- Annual need: 160,000, eight in each air cylinder.
- Job: hold the end of a tie rod inside an aluminium end cap, and offer a thread to the screw that mounts the cylinder.
- Datum: the cap's mounting face. The bore is 10.2 mm in diameter and 22.5 mm deep, and ends in a 118 degree cone that narrows to a 6.6 mm hole.
- The tie rod, M6, comes through that hole and ends 14.5 mm below the face.
- The mounting screw, M6, enters from the face by up to 14 mm.
- The part should lie just below the face, so that a bracket sits flat.
- Loads: 4.2 kN from the tie rod, tightened to 5 N m from the open end; up to 8.3 kN outward from the mounting screw, tightened to 10 N m.
- Workshop air.

Two threads of the same size on one axis make this a sleeve with a single M6 thread right through. It is 10 mm in diameter, 0.1 mm clear of the bore a side, and 22.4 mm long, so its nominal place is 0.1 mm under the mounting face. The mounting screw can draw it out only as far as the bracket.

The inner end is a cone that matches the bore's floor. It centres the nut, and its 44 mm² of projected area presses on the aluminium with 4,200 / 44 = 95 MPa.

There is no room for a spanner outside, so the open end has a hexagon socket 6.1 mm across flats and 3 mm deep for a 6 mm key. The mounting screw passes through the socket into the thread behind it.

At 160,000 a year the nut is cold formed, pierced and tapped, which wastes little steel. Zinc protects it.

The part in build123d (millimetres):

```python
"""Sleeve nut. z = 0 is its outer end, 0.1 under the cap's mounting face, and +z points into the cap. Its inner end is a cone that seats in the cap, and takes the tie rod; its outer end takes the M6 mounting screw."""

from math import radians, tan
from build123d import *

EDGE = 0.3  # broken edge
NUT_BORE_H = 22.5
TIE_HOLE_D = 6.6
TIE_M = 6
SLEEVE_NUT_D, SLEEVE_KEY_AF, SLEEVE_KEY_H = 10, 6.1, 3  # for a 6 mm hex key, tightened to 5 N m
NUT_SUNK = 0.1  # all but flush: a mounting screw at 10 N m draws the nut against its bracket, and stretches the tie rod by no more than this
SLEEVE_NUT_L = NUT_BORE_H - NUT_SUNK


def point_h(d):
    """Height of a twist drill's point."""
    return d / 2 / tan(radians(118 / 2))


def section(*corners):
    """Half section about Z through corners (diameter, z), or (diameter, z, radius) where one is rounded."""
    with BuildSketch(Plane.XZ) as sketch:
        Polygon(*[(c[0] / 2, c[1]) for c in corners], align=None)
        for d, z, r in (c for c in corners if len(c) == 3):
            fillet(sketch.vertices().sort_by_distance((d / 2, z, 0))[0], r)
    return sketch.sketch


NUT_CONE_H = point_h(SLEEVE_NUT_D - TIE_HOLE_D)

with BuildPart() as nut:
    revolve(section((0, 0), (SLEEVE_NUT_D - 2 * EDGE, 0), (SLEEVE_NUT_D, EDGE), (SLEEVE_NUT_D, SLEEVE_NUT_L - NUT_CONE_H),
                    (TIE_HOLE_D, SLEEVE_NUT_L), (0, SLEEVE_NUT_L)), Axis.Z)
    Hole(TIE_M / 2)
    with BuildSketch():
        RegularPolygon(SLEEVE_KEY_AF / 2, 6, major_radius=False)
    extrude(amount=SLEEVE_KEY_H, mode=Mode.SUBTRACT)

result = nut.part
```
